Job: carry the two bearings of a hanging tool carousel and, on top, its gearbox. All heights are measured down from the gearbox's seat.

- Gearbox: 80 mm spigot, 10 mm long; four M6 on a 100 mm circle, at 45 degrees to the axes.
- Shelf: 96.1 mm bore, 20 mm thick, top face at 12 mm; four M6 on a 110 mm circle, on the axes.
- Bearings 6008, 40 x 68 x 15 mm, seals 59.6 mm across: upper from 24.5 to 39.5 mm, lower from 54 to 69 mm. The lower one is held both ways, the upper one floats.
- A 58 mm lock nut, 11 mm high, sits on the upper bearing and is tightened from above with a socket.
- The turning spindle has a 47 mm shoulder below the lower bearing and a wide flange from 75 mm on.

Loads: 370 N hanging, 23 N m of tilt, 130 N m of gearbox torque. Dusty air. 300 a year.

Gearbox, bearings and shelf must share one axis, so this is a turned part with its spigot recess and bearing bore cut in one chucking. I choose C45: it grows with heat like the bearings, and it holds M6 screws in the 8 mm of thread that a 12 mm flange allows.

The 68 mm bore ends on a lip 5 mm thick with a 61 mm hole. That catches the lower bearing's outer ring, misses its seal and clears the turning shoulder. A circlip groove, 71 mm in diameter, holds the ring from above. The upper bearing has no stop and can float.

The gearbox needs only 10 mm of recess, but I carry the 80 mm bore down to 23.5 mm, so that a socket fits round the lock nut. The body is 96 mm in diameter, which leaves 8 mm of wall there and 14 mm round the bearings. Flange 126 mm; blackened against rust.

CAD program (CadQuery, mm):

```python
"""Bearing housing, built upwards from its lower end at z = 0; the gearbox's seat is at z = 74.

Heights named _Z or _ZS count from the carousel's underside, 98 mm below the housing's lower end.
"""

import cadquery as cq

PITCH = {3: 0.5, 4: 0.7, 5: 0.8, 6: 1, 8: 1.25, 10: 1.25}
CLEAR = {3: 3.4, 4: 4.5, 5: 5.5, 6: 6.6, 8: 9}
FORK_T = 15
EDGE = 0.8
DISC_T = 15
HUB_H = 54
DISC_Z = FORK_T
HUB_Z = DISC_Z + DISC_T
SPINDLE_Z, SPINDLE_FLANGE_T, RUNNING_GAP = HUB_Z + HUB_H, 13, 1
HOUSING_D, HOUSING_H, FLANGE_D, FLANGE_T, FLANGE_PCD = 96, 74, 126, 12, 110
HOUSING_Z = SPINDLE_Z + SPINDLE_FLANGE_T + RUNNING_GAP
BEARING_D = 68
BEARING_W = 15
LIP_T = 5
LIP_D = 61
SPACER_H = 14.5
GROOVE_D = 71
GROOVE_W = 2.65
GROOVE_H = LIP_T + BEARING_W - 0.1
BEARING_ZS = [HOUSING_Z + LIP_T + k * (BEARING_W + SPACER_H) for k in (0, 1)]
NUT_Z = BEARING_ZS[1] + BEARING_W
GEARBOX_Z = HOUSING_Z + HOUSING_H
GEARBOX_PCD = 100
GEARBOX_SPIGOT_D = 80
RECESS_DEEP = GEARBOX_Z - NUT_Z - 1  # the spigot's recess goes on down as room for the lock nut's socket
GEARBOX_THREAD = 8


def tap_drill(size, depth):
    """Diameter and depth of the drilled hole under a blind thread."""
    return round(size - PITCH[size], 1), depth + 2 * PITCH[size]


def cylinder(d, z, height):
    return cq.Workplane("XY", origin=(0, 0, z)).circle(d / 2).extrude(height)


flange = cylinder(FLANGE_D, HOUSING_H - FLANGE_T, FLANGE_T).faces("|Z").edges().chamfer(EDGE)
housing = (
    cylinder(HOUSING_D, 0, HOUSING_H)
    .union(flange)
    .faces("<Z").edges().chamfer(EDGE)
    .cut(cylinder(LIP_D, 0, HOUSING_H))
)

# planetary square 90 mount, then housing seat 6008
for d, mouth, floor in ((GEARBOX_SPIGOT_D, HOUSING_H, HOUSING_H - RECESS_DEEP), (BEARING_D, HOUSING_H - RECESS_DEEP, LIP_T)):
    housing = (
        housing.cut(cylinder(d, floor, mouth - floor))
        .edges("%CIRCLE")
        .filter(lambda e: abs(e.radius() - d / 2) < 1e-4 and abs(e.Center().z - mouth) < 1e-4)
        .chamfer(EDGE)
    )

housing = housing.cut(cylinder(GROOVE_D, GROOVE_H, GROOVE_W))

core, deep = tap_drill(6, GEARBOX_THREAD)
for pcd, angle, d, depth in (
    (FLANGE_PCD, 0, CLEAR[6], None),
    (GEARBOX_PCD, 45, 6, GEARBOX_THREAD),
    (GEARBOX_PCD, 45, core, deep),
):
    housing = (
        housing.faces(">Z").workplane(origin=(0, 0, HOUSING_H))
        .polarArray(pcd / 2, angle, 360, 4)
        .hole(d, depth)
    )

result = housing
```
